This joins a robot's shoulder pitch drive to its roll drive, whose axes cross at the datum, pitch running sideways and roll fore and aft. The pitch output faces outward 58 mm inboard: a 58 mm flange with a 26 mm recess and eight M5 threads on a 44 mm circle, set in a 63 mm opening. The roll drive, with an 80 mm flange and a 64 mm body behind it, seats 5 mm behind the datum on twelve M3 screws on a 72 mm circle. A 4 mm cable comes out of the pitch drive's centre and goes to the back of the roll drive, through glued-in rubber grommets 18 mm across in the disc and 8.5 mm in the web, and an arm cover 81 mm inside takes M3 screws 11 mm behind the datum, 30° either side of straight down. The arm can bend it with 58 N m in any direction, taken 40 mm inboard, and the drives peak at 107 N m; 200 a year, half for each shoulder, indoors.

Two drives at right angles call for a disc and a ring joined by a short web. They are milled in one piece from 7075, as the web takes the arm's whole moment.

The disc is 60 mm across and 13 mm thick, with a spigot for the flange's recess. The ring is 80 mm outside, bored 64 mm and 12 mm thick. The web would cover two of the eight M5 holes, so six are used. At 107 N m each carries 107 / (6 × 0.022) = 0.8 kN by friction.

An 8.5 mm cable hole through the web splits it into two legs of about 14 × 12 mm, 23 mm apart. The worst load bends them across their 12 mm: 58 N m over 2 × 14 × 12² / 6 = 672 mm³ is 86 MPa, and nearer 95 where the recess for the cable takes a corner off each leg. Radii of 6 mm ease the web into the disc at its top and bottom. Its front and back faces, which this load bends most, have a root radius of 3 mm. The screws' counterbores leave only 0.4 mm beside these faces, and a radius kept within that would let the stress peak at about 3 × 95 = 285 MPa. The 3 mm hold it to about 1.45 × 95 = 138 MPa, under the 160 MPa or so that 7075 stands in lasting reversed bending. The screws' counterbores and the cable's recess are sunk through this radius afterwards, and cut it only at the legs' edges.

Cover threads are repeated at the top of the ring, so the same bracket, turned over, serves the other shoulder.

The model, in CadQuery:

```python
"""Shoulder bracket."""

import math
import cadquery as cq

SHOULDER_X = 175


class ShoulderDrive:
    """A hollow-shaft joint drive. Its output face is z = 0; depths run back from there."""
    d = 80  # over gear and flange
    circle = 72  # of the mounting screws
    screw = 3
    count = 12
    out_d = 58  # output flange
    out_circle = 44
    recess = 26
    body = 64  # motor housing
    bearing_w = 4
    proud = 4
    ring = 12
    spline = 10
    flange = 4

    ring_end = proud + ring
    gear_end = ring_end + spline
    shield_end = gear_end + bearing_w + 1
    seat = shield_end + flange


SLIP = 0.04
SPIGOT = 2
CLEAR = {3: 3.4, 4: 4.5, 5: 5.5, 6: 6.6, 8: 9}
COUNTERBORE = {3: 6.2, 4: 8, 5: 9.2, 6: 11, 8: 14}
SMALL_HOLE = 8.5
TORSO_OUT = 82
PITCH_OUT = TORSO_OUT + ShoulderDrive.seat - SHOULDER_X  # x of the pitch drive's output, from the roll axis
SHOULDER_DISC_T, SHOULDER_RING_T, ROLL_OUT = 13, 12, -30


def front_plane(y=0):
    """Sketch in x, z; extrudes along -y."""
    return cq.Workplane("XZ", origin=(0, y, 0))


def side_plane(x=0):
    """Sketch in y, z; extrudes along x."""
    return cq.Workplane("YZ", origin=(x, 0, 0))


def polar(r, angle):
    return r * math.cos(math.radians(angle)), r * math.sin(math.radians(angle))


ROLL_RING = ROLL_OUT + ShoulderDrive.seat
SHOULDER_HOLE_X = PITCH_OUT + SHOULDER_DISC_T + 4.4
BARREL_ANGLES = (60, 120, 240, 300)


def shoulder_screws():
    """The output flange's holes, without the two under the bracket's web."""
    return [polar(ShoulderDrive.out_circle / 2, angle) for angle in (0, 90, 135, 180, 225, 270)]


def make_shoulder_bracket():
    """Disc on the pitch drive, ring round the roll drive."""
    s, inner, root, waist, foot = ShoulderDrive, PITCH_OUT + SHOULDER_DISC_T, 6, 24.3, 3

    # the web's foot, with root radii in front and behind; its ends stay inside the radii at the web's top and bottom
    web_foot = (
        front_plane(ROLL_RING - foot)
        .polyline([(inner - 1, -22), (inner + foot, -18.9), (inner + foot, 18.9), (inner - 1, 22)])
        .close()
        .extrude(-SHOULDER_RING_T - 2 * foot)
    )
    root_radii = (
        cq.Workplane("XY", origin=(0, 0, -waist))
        .pushPoints([(inner + foot, y) for y in (ROLL_RING - foot, ROLL_RING + SHOULDER_RING_T + foot)])
        .circle(foot)
        .extrude(2 * waist)
    )
    web_foot = web_foot.cut(root_radii)

    web = (
        front_plane(ROLL_RING)
        .polyline([(0, 0), (inner + root, waist), (inner - 1, waist), (inner - 1, -waist), (inner + root, -waist)])
        .close()
        .extrude(-SHOULDER_RING_T)
    )
    waist_radii = (
        front_plane(ROLL_RING)
        .pushPoints([(inner + root, -waist), (inner + root, waist)])
        .circle(root)
        .extrude(-SHOULDER_RING_T)
    )
    ring = front_plane(ROLL_RING).circle(s.d / 2).extrude(-SHOULDER_RING_T).union(web).cut(waist_radii)

    disc = side_plane(PITCH_OUT).circle(s.out_d / 2 + 1).extrude(SHOULDER_DISC_T)
    # a pilot for the output flange's recess
    spigot = side_plane(PITCH_OUT - SPIGOT).circle((s.recess - SLIP) / 2).extrude(SPIGOT)
    bracket = web_foot.union(ring).union(disc).union(spigot)

    # bore and threads for the roll drive's housing
    bracket = bracket.cut(front_plane(ROLL_RING).circle(s.body / 2).extrude(-SHOULDER_RING_T))
    bracket = bracket.cut(
        front_plane(ROLL_RING)
        .polarArray(s.circle / 2, 180 / s.count, 360, s.count)
        .circle(s.screw / 2)
        .extrude(-SHOULDER_RING_T)
    )

    # through the root radii
    screws = side_plane(inner + foot).pushPoints(shoulder_screws())
    bracket = bracket.cut(screws.circle(CLEAR[5] / 2).extrude(-SHOULDER_DISC_T - foot))
    bracket = bracket.cut(screws.circle(COUNTERBORE[5] / 2).extrude(-5 - foot))

    # cable way
    bracket = bracket.cut(
        side_plane(PITCH_OUT - SPIGOT).circle((s.recess - 8) / 2).extrude(SPIGOT + SHOULDER_DISC_T + 4)
    )
    bracket = bracket.cut(front_plane().center(SHOULDER_HOLE_X, 0).circle(SMALL_HOLE / 2).extrude(-30))

    for angle in BARREL_ANGLES:
        u, v = polar(1, angle)
        start = s.d / 2 + 1
        plane = cq.Plane(
            origin=(u * start, ROLL_RING + SHOULDER_RING_T / 2, v * start), xDir=(0, 1, 0), normal=(-u, 0, -v)
        )
        bracket = bracket.cut(cq.Workplane(plane).circle(3 / 2).extrude(10))
    return bracket


result = make_shoulder_bracket()
```
